Behind a cable door that no earthing switch holds shut, a second barrier must keep hands and a 12 mm test finger from 10 kV parts, let an inspector look in through the door's 150 x 100 mm grille, and come out only with a tool when cables are connected. The opening is 540 mm wide between two upright flanges 60 mm deep, and runs from 61 to 714 mm above the foot of the front between rails 20 mm deep; the door's lock reaches 27 mm behind the front face, the grille is centred at 508 mm, and the flanges have pilot holes for 4.8 mm tapping screws 42 mm behind the face, at 660 mm on the left and 110 mm on the right. Two are fitted in each substation, 80 a year.

What stands behind an unguarded door must itself be the guard, so this is a slotted pan, laser-cut from 2 mm S235 and folded.

Its four rims are 30 mm deep and point toward the door. With the back level with the ends of the flanges, 60 mm behind the face, the rims begin at 30 mm and clear the lock by 3 mm. The side rims lie against the flanges and take four screws, one near each corner. At 540 mm the pan would have no play in its opening, and folded sheet easily comes out half a millimetre over. So it is 538 mm wide; the screws draw up the rest. The leaves of the door's hinges take 2 mm of the opening on the right, so the pan is swung out left edge first. Across its corners it is √(538² + 30²) = 538.8 mm, and still turns between the flanges.

The pan runs from 65 to 710 mm. Between its lower rim and the rail in front the gap is √(10² + 4²) = 10.8 mm, too little for the finger. But two screws, at the upper left and lower right, would leave the other corners free. Such a corner gives way to a push of a few newtons, and at the lower one 1.3 mm is enough to let the finger in, for √(11.3² + 4²) = 12 mm. Over the upper one the floor of the relay box leaves only 714 - 710 = 4 mm, but that corner too must stand firm against a hand. So each side rim has 5.5 mm holes at 110 and 660 mm, 42 mm behind the face. Held by all four screws, the pan can slip only by the holes' play of (5.5 - 4.8) / 2 = 0.35 mm, and √(10.35² + 4.35²) = 11.2 mm still keeps the finger out. The flanges have pilot holes for only two of the screws; their designer is asked for the others, 3.8 mm across, at 110 mm on the left and 660 mm on the right, 42 mm behind the face.

For looking in there are twelve upright slots, 10 x 120 mm at a pitch of 20 mm, centred at 508 mm. The field is 230 mm wide, so it covers the whole grille, and a 12 mm finger does not enter a 10 mm slot.

The part in CadQuery (millimetres):

```python
"""Cable screen. Its back lies on y = 0, 60 mm behind the front face; z = 0 is the foot of the front."""

import cadquery as cq

TAPPING_HOLE = 5.5
SHEET = 2
VENT_W = 10
VENT_H = 120
DOOR_GAP = 4
CUBICLE_W = 800
STILE_D = 60
SCREEN_D = 30
SCREEN_PLAY = 2  # between the flanges, for both sides together
SCREEN_SCREW_Y = 42
SCREEN_SLOT_PITCH = (20, 140)
CABLE_DOOR = {"xs": (-266, 266), "zs": (65, 710)}
CABLE_SCREEN = ("Cable screen", [(-1, 660), (1, 110), (-1, 110), (1, 660)])  # a screw near each corner
GRILLE_Z = 508


def channel(plane, width, length, depth, r=SHEET):
    """A folded channel: its back lies on the plane's x axis and its legs reach depth below it."""
    outer = r + SHEET
    flat = width / 2 - outer
    return (
        cq.Workplane(plane)
        .moveTo(-width / 2, -depth)
        .vLineTo(-outer)
        .tangentArcPoint((outer, outer))
        .hLineTo(flat)
        .tangentArcPoint((outer, -outer))
        .vLineTo(-depth)
        .hLine(-SHEET)
        .vLineTo(-outer)
        .tangentArcPoint((-r, r))
        .hLineTo(-flat)
        .tangentArcPoint((-r, -r))
        .vLineTo(-depth)
        .close()
        .extrude(length)
    )


def pan(width, zs, depth, r=SHEET):
    """A sheet with its outer face on y = 0 and four rims folded to y = -depth, the corners relieved."""
    relief = r + SHEET + 1
    height = zs[1] - zs[0]
    upright = cq.Plane(origin=(0, 0, zs[0] + relief), xDir=(1, 0, 0), normal=(0, 0, 1))
    across = cq.Plane(origin=(width / 2 - relief, 0, sum(zs) / 2), xDir=(0, 0, 1), normal=(-1, 0, 0))
    sides = channel(upright, width, height - 2 * relief, depth, r)
    ends = channel(across, height, width - 2 * relief, depth, r)
    return sides.union(ends)


left, right = CABLE_DOOR["xs"]
screen = pan(right - left + 2 * DOOR_GAP - SCREEN_PLAY, CABLE_DOOR["zs"], SCREEN_D)

# Slots to look through, which a finger does not pass, and the holes for the screws.
slots = (
    cq.Workplane("XZ", origin=(0, 0, GRILLE_Z))
    .rarray(*SCREEN_SLOT_PITCH, 12, 1)
    .slot2D(VENT_H, VENT_W, 90)
    .extrude(SHEET)
)
screen = screen.cut(slots)
for s, z in CABLE_SCREEN[1]:
    screw = (
        cq.Workplane("YZ")
        .moveTo(SCREEN_SCREW_Y - STILE_D, z)
        .circle(TAPPING_HOLE / 2)
        .extrude(s * CUBICLE_W)
    )
    screen = screen.cut(screw)

result = screen
```
